- Job: hold the main switch and circuit breaker low at the back of a portable ball machine, facing the user, with an in-line fuse on top.
- Datum: the tops of two moulded bosses, 61 either side of the centre line, for 4.2 mm thread-forming screws driven from above. The box's rear face stands 19 behind the screws.
- Switch: snaps into a 28 × 22 cut-out in 1.5 mm sheet, 22 left of centre and 22 above the bosses. Its body and tabs reach 26 in.
- Breaker: 10 mm threaded bush, 24 right of centre at the same height. Body and tabs reach 28 in from the wall's inner side.
- Fuse holder: a push-in peg for a 5 mm hole, 3 right of centre and 16 ahead of the rear face.
- Wires come down ahead of the box and enter from the front. A beam of the chassis stands there, 46 ahead of the rear face. Loads are thumb pushes. Outdoors, 2,000 a year.

The switch's clips want 1.5 mm sheet, so the whole box is 1.5 mm 5052, laser-cut and folded from one blank with no tool to buy.

It has a rear face, a top and two sides, and is open below and to the front, where the wires come in. Outside it is 96 wide, 44 high and 36 deep. The breaker with its tabs takes 29.5 of that depth, wall included. The 6.5 left is too little for the leads to turn in, so they turn past the open front, in the 16.5 between the breaker's tabs and the beam. That asks for right-angle push-on terminals.

At the foot of each side a flange turns outward. Its screw hole lies beyond the side wall, so a driver reaches it straight from above. The sides run the full depth and brace the face against a thumb's push.

The corners stay unwelded: top and sides are separate flanges of the face, and nothing loads the seams. The fuse's peg hole is in the top, over the gap between switch and breaker.

CAD program (build123d, mm):

```python
"""Switch box.

The origin is in the middle of the rear wall's inner face: x points right as the user sees it, y up, z to the user. The bosses' tops lie at y = -22.
The constants give places in the machine, where x points left, y to the rear and z up.
"""

from build123d import *

SIDES = (-1, 1)
SHEET = 1.5
M4_CLEAR = 4.5
BOSS_TOP = 47.5
PEG_HOLE = 5
SWITCH_BOX, SWITCH_BOX_Y, SWITCH_X, BREAKER_X = (96, 44, 36), 262, 22, -24
SWITCH_HOLE, BREAKER_HOLE = (28, 22), 11
BOX_FEET, FUSE_AT = [(s * 61, 243) for s in SIDES], (-3, 246, BOSS_TOP + SWITCH_BOX[1])


def facing(origin, z_dir, x_dir=None):
    return Location(Plane(origin, x_dir=x_dir, z_dir=z_dir))


def rounded(corners):
    """A face with corners (x, y, radius)."""
    with BuildSketch() as outline:
        Polygon(*[c[:2] for c in corners], align=None)
        for x, y, r in corners:
            if r:
                fillet(outline.vertices().sort_by_distance((x, y, 0))[0], r)
    return outline.sketch


def fold(plane, a, b, angle, thick, radius=None):
    """Adds a bend along the edge a to b of a sheet that lies on plane, to its right. Gives the plane of the flange: x along the edge, y outward."""
    a, b = plane.from_local_coords(a), plane.from_local_coords(b)
    along, up, radius = (b - a).normalized(), plane.z_dir, radius or thick
    hinge = Axis(a + up * (thick + radius if angle > 0 else -radius), along if angle > 0 else -along)
    revolve(Face(Wire.make_polygon([a, b, b + up * thick, a + up * thick])), hinge, abs(angle))
    turn = Axis((0, 0, 0), hinge.direction)
    return Plane(hinge.position + (a - hinge.position).rotate(turn, abs(angle)), x_dir=along, z_dir=up.rotate(turn, abs(angle)))


def flange(plane, a, b, angle, thick, wide, r=2):
    """A bend and a plain flange with rounded corners."""
    side, long = fold(plane, a, b, angle, thick), (Vector(b) - Vector(a)).length
    extrude(side * rounded([(0, 0, 0), (long, 0, 0), (long, wide, r), (0, wide, r)]), thick, side.z_dir)
    return side


def pierce(d, points, way, deep=12):
    """Holes through the wall at each point, along way."""
    with Locations(*[facing(p, way) for p in points]):
        Cylinder(d / 2, deep, mode=Mode.SUBTRACT)


def own(place, x, y, z):
    """A point of the machine in the frame of a placed piece."""
    return Plane(place).to_local_coords(Vector(x, y, z))


SWITCH_BOX_AT = facing((0, SWITCH_BOX_Y - SHEET, BOSS_TOP + SWITCH_BOX[1] / 2), (0, 1, 0), (-1, 0, 0))

x, y, deep = SWITCH_BOX[0] / 2 - 2 * SHEET, SWITCH_BOX[1] / 2 - 2 * SHEET, SWITCH_BOX[2] - 2 * SHEET
with BuildPart() as box:
    with BuildSketch():
        Rectangle(2 * x, 2 * y)
        with Locations((-SWITCH_X, 0)):
            Rectangle(*SWITCH_HOLE, mode=Mode.SUBTRACT)
        with Locations((-BREAKER_X, 0)):
            Circle(BREAKER_HOLE / 2, mode=Mode.SUBTRACT)
    extrude(amount=SHEET)
    flange(Plane.XY, (2 - x, y), (x - 2, y), -90, SHEET, deep)
    for s in SIDES:
        side = flange(Plane.XY, (s * x, s * y), (s * x, -s * y), -90, SHEET, deep, 0)
        low = 2 * y if s > 0 else 0
        flange(side, *[(low, deep - 2), (low, 4)][::s], 90, SHEET, 17)
    pierce(M4_CLEAR, [own(SWITCH_BOX_AT, x, y, BOSS_TOP) for x, y in BOX_FEET], (0, 1, 0))
    pierce(PEG_HOLE, [own(SWITCH_BOX_AT, *FUSE_AT)], (0, 1, 0), 6)

result = box.part
```
